Job: close the rear of a sideboard drawer, hold the two sides apart and support the rear edge of the drawer bottom. There are three drawers in each cabinet, 6,000 a year in all.

The sides' inner faces are 377.5 mm apart. They are 12 mm thick and 160 mm high, and each sends in two 4 x 40 mm countersunk screws, 40 mm above and below mid-height. The drawer bottom is a 4 mm panel whose underside lies 68.4 mm below mid-height; it reaches 5.5 mm into this part from the front.

The drawer holds 8 kg, so about 20 N rests on this edge, and the contents slide against it when the drawer is shut hard. Hands and linen pass over the top edge. Dry indoor use.

The screws enter this part's ends, which is where a thin board splits. Plywood's crossed layers resist that better than MDF, and 12 mm leaves 4 mm of wood on either side of a 4 mm screw. Pilots of 2.8 mm run 30 mm deep, because 28 mm of each screw passes beyond the drawer side.

The part is 377.5 mm long, to fit between the sides, and 160 mm high, to finish level with them. A groove 4.8 mm wide and 6 mm deep crosses the front face and holds the drawer bottom's rear edge, so that the panel can't drop or slide back. It runs out at both ends, where the sides hide it.

The upper edges have a 1.5 mm radius for hands and linen. The blank is routed and grooved, its ends are bored in a jig, and it gets a clear coat.

CAD program (CadQuery, mm):

```python
"""Drawer back."""

import cadquery as cq

WIDTH, BOARD = 1400, 18
OVERHANG = 4
GROOVE_W = 4.8
GROOVE_DEEP = 6
DOOR_W = 450
FRONT_R = 1.5
GAP = 3.5
BOX_T = 12
BOX_H = 160
BOX_FLOOR_Z = -66
BOX_FIX_Z = 40
SLIDE_T = 13  # the slide takes 12.7 to 13.5 of room
PILOT = 2.8
LONG_SCREW = 40
INNER_X = WIDTH / 2 - OVERHANG - BOARD
WIDE_BAY = 2 * DOOR_W + 3 * GAP
NARROW_BAY = 2 * INNER_X - WIDE_BAY - BOARD
BOX_W = NARROW_BAY - 2 * SLIDE_T
BOTH = (-1, 1)

length = BOX_W - 2 * BOX_T
groove = cq.Workplane("XY", origin=(0, -BOX_T / 2, BOX_FLOOR_Z)).box(length, 2 * GROOVE_DEEP, GROOVE_W)
result = (
    cq.Workplane("XY")
    .box(length, BOX_T, BOX_H)
    .edges("|X and >Z")
    .fillet(FRONT_R)
    .cut(groove)
)
for end in ("<X", ">X"):
    result = (
        result.faces(end)
        .workplane(origin=(0, 0, 0))
        .pushPoints([(0, k * BOX_FIX_Z) for k in BOTH])
        .hole(PILOT, LONG_SCREW - BOX_T + 2)
    )
```
